- Seals a round service hatch on a robot's forearm against dust and wiping water (IP54). The hatch is opened now and then.
- Datum: the hatch centre.
- Below: a flat machined land on the forearm, reaching out to 94 mm diameter from a slightly oval opening, 70 x 71.3 mm, in its middle.
- Above: a moulded plastic cover, 92 mm in diameter, whose rim is 2.5 mm wide. The moulding gate leaves a small mark on its outer edge.
- Four round stops, 6 mm in diameter, stand under the cover on a 79 mm circle, 90° apart, two on each axis of the opening. Each stands on a flat boss, 10 mm in diameter and level with the rim. A screw runs through each. They hold the cover 1.35 mm off the land.
- The screws' threads run right through the land into the forearm. A close-fitting nylon washer under each head keeps water out of them.
- Screw holes must not leak into the forearm.
- 600 a year.

The stops fix the squeezed height at 1.35 mm. Foam 2 mm thick is then compressed by about a third, enough to follow a moulded rim without bowing the cover. I use closed-cell EPDM, because open cells would soak up water.

The ring is 3.2 mm wide and its outer edge stands 0.8 mm back from the cover's, clear of the gate mark. That leaves 1.7 mm of it under the rim, the width that really seals. The rest lies inward and makes the ring easier to handle.

At each stop the ring grows a round lobe with a 6.2 mm hole, so 2.2 mm of foam surrounds every screw. Toward the opening, only 0.7 to 1.4 mm of that lies on the land, and no foam can stop water that runs down a thread. So it is the nylon washers that keep the screw holes from leaking, and they must go back each time the hatch is closed. The lobes also locate the gasket while the cover goes on. Their inner corners are rounded to 1.5 mm, so the foam doesn't tear there. It is one flat outline, die cut from sheet.

The model, in FreeCAD:

```python
"""Hatch gasket."""

import math
import FreeCAD as App
import Part
from FreeCAD import Vector

FOAM = 2
COVER_STOP = 6
WELL_INSET = 6.5
GASKET_LEDGE, GASKET_WIDTH = 0.8, 3.2  # the gasket stands back from the cover's rim, clear of the gate's mark
HATCH_ANGLES = (0, 90, 180, 270)
HATCH_D = 92
FILLET = 1.5


def polar(radius, angle):
    return Vector(radius * math.cos(math.radians(angle)), radius * math.sin(math.radians(angle)), 0)


def wells(across):
    """Centres of the stops. This round hatch has four."""
    return [polar(across - WELL_INSET, a) for a in HATCH_ANGLES]


def inner_wire(across, along):
    """Inner edge of the gasket, with a rounded pad around each stop."""
    rim = across - GASKET_LEDGE - GASKET_WIDTH
    ellipse = Part.Ellipse(Vector(0, 0, 0), rim, along - GASKET_LEDGE - GASKET_WIDTH)
    pad = COVER_STOP / 2 + FOAM + 0.3
    reach = across - WELL_INSET

    # angle from a stop to the centre of the fillet beside it
    to_centre = rim - FILLET
    turn = math.degrees(math.acos(
        (reach**2 + to_centre**2 - (pad + FILLET)**2) / (2 * reach * to_centre)))

    edges = []
    for a, well in zip(HATCH_ANGLES, wells(across)):
        fillets = []
        pad_ends = []
        for angle in (a - turn, a + turn):
            centre = polar(to_centre, angle)
            outward = polar(1, angle)
            inward = (well - centre).normalize()
            middle = (outward + inward).normalize()
            pad_end = centre + inward * FILLET
            fillets.append(Part.Arc(polar(rim, angle), centre + middle * FILLET, pad_end).toShape())
            pad_ends.append(pad_end)
        pad_arc = Part.Arc(pad_ends[0], polar(reach - pad, a), pad_ends[1]).toShape()
        rim_arc = Part.ArcOfEllipse(ellipse, math.radians(a + turn), math.radians(a + 90 - turn)).toShape()
        edges += [fillets[0], pad_arc, fillets[1], rim_arc]
    return Part.Wire(edges)


across = HATCH_D / 2
along = HATCH_D / 2

outline = Part.Ellipse(Vector(0, 0, 0), across - GASKET_LEDGE, along - GASKET_LEDGE)
gasket = Part.Face(Part.Wire(outline.toShape())).extrude(Vector(0, 0, FOAM))
opening = Part.Face(inner_wire(across, along)).extrude(Vector(0, 0, FOAM))
gasket = gasket.cut(opening)
for well in wells(across):
    gasket = gasket.cut(Part.makeCylinder(COVER_STOP / 2 + 0.1, FOAM, well))

result = gasket
Part.show(result)
```
